This part forms one long side of a small outdoor rover and carries two wheel drives. Positions are x, z from the middle of its lower edge; the inner face is the depth datum.

- Square beams, 20 mm, with M5 threads in their ends, meet the inner face at (±120, 10), (±120, 70) and (±40, 70).
- Bumper arms lie on the outer face, with M5 screws at (±120, 10) and (±120, 50).
- Gearmotors sit on the inner face. Each has a 12 mm boss, 6 mm long, at (±80, 15), and six M3 threads on a 31 mm circle centred 7 mm above it, the first level with that centre.
- A bearing carrier outside centres on the boss and needs 3.5 mm of it.
- Accessory brackets use M5 holes at 20 mm pitch.
- Each wheel pushes up with 280 N, 37 mm outboard of the inner face.
- A lid lies at z = 85; bumper bars start at x = ±162.
- Wet grit; no upkeep of paint.
- 40 a year, left and right.

Beams, arms and accessories all use M5 on a 20 mm pitch, so I make the whole plate one grid: 13 x 4 positions on 260 x 80 mm, with 5.3 mm holes. The grid hole under each gearbox boss is left out, because the 12.3 mm boss hole takes its place. Everything is symmetrical about the middle, so one cut shape serves left and right.

The plate is flat 2 mm stainless 304, laser cut and polished. At this thickness 4 mm of the boss still stands out to centre the bearing carrier. Aluminium would save about 0.2 kg, but at the same thickness it has a third of the stiffness against the wheel's 10 N m, and grit marks it sooner.

The narrowest web, between the boss hole and the two lower motor screws, is 2.2 mm. The corners have a 2 mm radius.

CAD program (CadQuery, mm):

```python
"""Side plate. Origin at the middle of the lower edge, on the inner face; the brief's z is y here, and z points outward."""

import math
import cadquery as cq

SIDES = (-1, 1)
M3_CLEAR = 3.4
GRID, COLUMNS, ROWS = 20, 13, 4
PLATE_L, PLATE_H, PLATE_T, PLATE_R, GRID_HOLE = COLUMNS * GRID, ROWS * GRID, 2, 2, 5.3
PLATE_Z = 42
AXLE_X, AXLE_Z = 80, 57
MOTOR_OFFSET = 7
MOTOR_PCD = 31
BOSS_D = 12
MOTOR_HOLES = [(MOTOR_PCD / 2 * math.cos(a), MOTOR_OFFSET + MOTOR_PCD / 2 * math.sin(a)) for a in (k * math.pi / 3 for k in range(6))]

grid = [((i - (COLUMNS - 1) / 2) * GRID, (j + 0.5) * GRID) for i in range(COLUMNS) for j in range(ROWS)]
axles = [(e * AXLE_X, AXLE_Z - PLATE_Z) for e in SIDES]
plate = (
    cq.Workplane("XY")
    .box(PLATE_L, PLATE_H, PLATE_T, centered=(True, False, False))
    .edges("|Z")
    .fillet(PLATE_R)
    .faces(">Z")
    .workplane(origin=(0, 0, 0))
    .pushPoints([(x, y) for x, y in grid if (abs(x), y) != (AXLE_X, GRID / 2)])
    .hole(GRID_HOLE)
    # gearbox boss and screws
    .pushPoints(axles)
    .hole(BOSS_D + 0.3)
    .pushPoints([(x + dx, y + dy) for x, y in axles for dx, dy in MOTOR_HOLES])
    .hole(M3_CLEAR)
)

result = plate
```
